A folded solar sail is wrapped on a light, free-turning spool in a satellite, and pulled off it once in orbit. The spool has two flanged ends; this is the body between them. Two a year.

What it must fit:
- each end piece has a spigot of 52.9 mm, 4 mm long, that enters the body;
- between the flanges there's room for 144 mm at most, end play included;
- the folded film is a strip about 130 mm wide, 53 cm³ in all, packed to between 30 and 50 % solid, and the roll may reach 70 mm;
- four inner sail corners, 90° apart, are each tied on with a 0.8 mm soft cord, which must be held 5.6 mm from the lower end. Allow 10 N on each.

The film is 3 µm thick, so nothing may cut it. Range -40 to 70 °C.

Drawn 6061-T6 tube is already round and smooth, so the body is sawn from it and faced to length.

The bore is 53 mm, to take the spigots with 0.1 mm for adhesive. With a 1 mm wall the outside is 55 mm and the tube weighs about 66 g. On that diameter the sail packs well: a roll of 70 mm holds π/4 × (70² - 55²) × 130 = 191 cm³, 3.6 times the film's volume, so even the loosest folding fits.

The length is 143.5 mm, which leaves 0.5 of end play and room for the 130 mm strip.

Each cord passes through two holes of 1.5 mm, 4.5 mm apart, so it loops through the wall and needs no fitting that would stand up under the film. The four pairs are centred 5.6 mm from the end, where their edges clear the spigot by 0.9 mm. They're drilled in a jig and their edges are broken, to spare cord and film.

CAD program (build123d, mm):

```python
"""Spindle tube."""

from build123d import *

BREAK = 0.3  # lead-in chamfer
BUSH_FLANGE_T = 1
END_PLAY = 0.2
TOP_Z = 47.6
TOP_T = 7.4
TOP_D = 78
DECK = TOP_Z + TOP_T
POST_FLANGE = (38, 5)
SAIL_FLANGE = (TOP_D, 1.5)
SAIL_SPIGOT = 4
SPINDLE = (55, 53, 143.5)
SPINDLE_EYES = (1.5, 4.5)  # two holes for each sail tie: diameter, distance
SAIL_SPOOL_Z = DECK + POST_FLANGE[1] + END_PLAY + BUSH_FLANGE_T
FILM_T = 0.003
TAPE_T = 0.05
TAB_T = 0.2
SAIL_TIE = dict(wire=0.8, spread=12, apex=2, hook=1, hook_at=1.9, tail=4, end=0.5)  # on this soft cord an inner tab stands up and wraps round the spindle
SAIL_Z = SAIL_SPOOL_Z + SAIL_FLANGE[1] + SAIL_SPIGOT + 0.5
UP = (Align.CENTER, Align.CENTER, Align.MIN)
DOWN = (Align.CENTER, Align.CENTER, Align.MAX)
FOUR = range(4)


def facing(point, way):
    return Plane(point, z_dir=way).location


SAIL_STACK = FILM_T + TAPE_T + TAB_T


def plain_hole(d, depth):
    Cylinder(d / 2, depth, align=DOWN, mode=Mode.SUBTRACT)


def tube(outside, bore, length, edge=BREAK):
    with BuildPart() as body:
        Cylinder(outside / 2, length, align=UP)
        if edge:
            chamfer(body.edges().filter_by(GeomType.CIRCLE), edge)
        Cylinder(bore / 2, length, align=UP, mode=Mode.SUBTRACT)
    return body.part


SPINDLE_Z = SAIL_SPOOL_Z + SAIL_FLANGE[1]
TIE_EYES = [Rot(0, 0, 90 * k) * facing((side * SPINDLE_EYES[1] / 2, SPINDLE[0] / 2, SAIL_Z + SAIL_STACK / 2 + SAIL_TIE["hook"] - SPINDLE_Z), (0, 1, 0)) for k in FOUR for side in (1, -1)]

with BuildPart() as spindle:
    add(tube(*SPINDLE, edge=0))
    with Locations(TIE_EYES):
        plain_hole(SPINDLE_EYES[0], SPINDLE[0] - SPINDLE[1])

result = spindle.part
```
